Guide for paper sticks, 8 x 290 mm and 7 g, in a candy machine's dispenser.

- Datum: x along the resting stick's axis, from the pivot of the holder that receives it.
- A roller drops single sticks from above, between x 347 and 643. Two 3 mm stainless plates just outside those ends carry the guide, which is welded to them.
- A finger then pushes the stick towards the holder. Its face moves from x 657.5 to 327.5; its back starts at 660.5. Its tip is 6 wide and reaches 3 below the stick's axis, with its lower corners rounded to 2.5.
- The holder's mouth is at x 62. Once gripped, the stick is lifted straight up.
- A sensor looks up at the stick from below, at x 105 to 125.
- The stick must not tip before the holder has it.
- Food contact, paper dust, sugar in the air.
- Yearly need: 200.

A stick has to land, slide and leave upwards, so the guide must centre it and stay open on top. A right-angled vee does this with one bend. I make it from 1.5 mm 304 stainless, laser-cut and bent, then pickled and passivated once it is welded to the plates, for food contact without a coating that could wear.

The legs are 17 mm long and touch the stick on two lines. The inside bend radius is 1.5 mm, well under the stick's 4 mm, so the stick rests on the flats and not in the bend.

The vee runs from x 175 to 680. At the end of the push, the stick lies from 37.5 to 327.5 with its centre at 182.5. That is 7.5 mm inside the vee's end, so the stick stays balanced until the holder has it. The same end leaves the sensor a clear view.

At the other end, the vee reaches 19.5 mm behind the finger's start, so a stick can't drop off there.

CAD program (CadQuery, mm):

```python
"""Trough. The brief's x is this program's x + 95. y = 0 is the stick's axis; z = 0 is the roller's axis, 52 mm above the stick's."""

from math import sqrt
import cadquery as cq

SHEET = 1.5
STICK_D = 8
TROUGH_X = (80, 585)
TROUGH_LEG = 17
ROLLER_RISE = 52

VEE_Z = -ROLLER_RISE - (STICK_D / 2 + SHEET) * sqrt(2)  # the trough's outer corner, under the roller's axis

leg = TROUGH_LEG / sqrt(2)
across = SHEET / sqrt(2)
trough = (
    cq.Workplane("YZ", origin=(TROUGH_X[0], 0, 0))
    .polyline([
        (-leg, VEE_Z + leg),
        (0, VEE_Z),
        (leg, VEE_Z + leg),
        (leg - across, VEE_Z + leg + across),
        (0, VEE_Z + 2 * across),
        (-leg + across, VEE_Z + leg + across),
    ])
    .close()
    .extrude(TROUGH_X[1] - TROUGH_X[0])
    # inside of the bend, then outside
    .edges(cq.selectors.NearestToPointSelector((sum(TROUGH_X) / 2, 0, VEE_Z + 2 * across)))
    .fillet(SHEET)
    .edges(cq.selectors.NearestToPointSelector((sum(TROUGH_X) / 2, 0, VEE_Z)))
    .fillet(2 * SHEET)
)

result = trough
```
